Inside a gel tank, above salty buffer that can splash, one conductor must join a plug post to two platinum anode wires and carry up to 2 A. Taking a fixed 2 mm peg as datum, the post's M4 stud stands 9.5 mm away and clamps down through a 9 mm washer on to a 10 mm boss; the wires end in 5 mm eyes, 8 mm to either side of the peg and square to the line from peg to post, each under an M3 screw of 0.5 mm pitch with a 7 mm washer. The clamping must not relax with the years, the piece must not turn as the post is tightened, and 4,000 are needed a year.

Splashed buffer rules out plain steel, so the link is 316 stainless sheet, laser-cut and tapped; it is flat and needs no bending. At 1.5 mm thick it gives each M3 screw three turns of thread. The eye is then squeezed between metal faces, with no plastic in the stack to creep.

The outline is a tee. Its arms are 7 mm wide, like the washers, and reach 12 mm from the peg, 0.5 mm beyond the washers' edges. The round tab under the post is 9 mm across with a 4.3 mm hole for the M4 stud. A 2.2 mm hole drops over the peg and stops the link from turning while the post is tightened.

The model, in build123d:

```python
"""Anode link."""

from build123d import *

TOWER_X = 78
TERMINAL_D = 3
WASHER_D = 7
PLATE_T = 1.5
CONTACT_X = -87.5
ANODE_TERMINAL_Y = 8
TAB_D = 9
TAB_HOLE = 4.3
PEG_D = 2
STRIP_W = 7
STRIP_R = 1.5


def tee_outline(reach):
    """The link in the flat, about its peg: a tab that goes under the plug post, and two arms that reach so far."""
    plug = -CONTACT_X - TOWER_X
    with BuildSketch() as tee:
        RectangleRounded(STRIP_W, 2 * reach, STRIP_R)
        Rectangle(plug, TAB_D, align=(Align.MIN, Align.CENTER))
        fillet(tee.vertices().filter_by(lambda v: abs(v.X - STRIP_W / 2) < 0.01 and abs(v.Y) < STRIP_W), 1)
        Circle(PEG_D / 2 + 0.1, mode=Mode.SUBTRACT)
        with Locations((plug, 0)):
            Circle(TAB_D / 2)
            Circle(TAB_HOLE / 2, mode=Mode.SUBTRACT)
    return tee.sketch


LINK_REACH = ANODE_TERMINAL_Y + WASHER_D / 2 + 0.5

with BuildPart() as link:
    extrude(tee_outline(LINK_REACH), amount=PLATE_T)
    with GridLocations(0, 2 * ANODE_TERMINAL_Y, 1, 2):
        Hole(TERMINAL_D / 2)

result = link.part
```
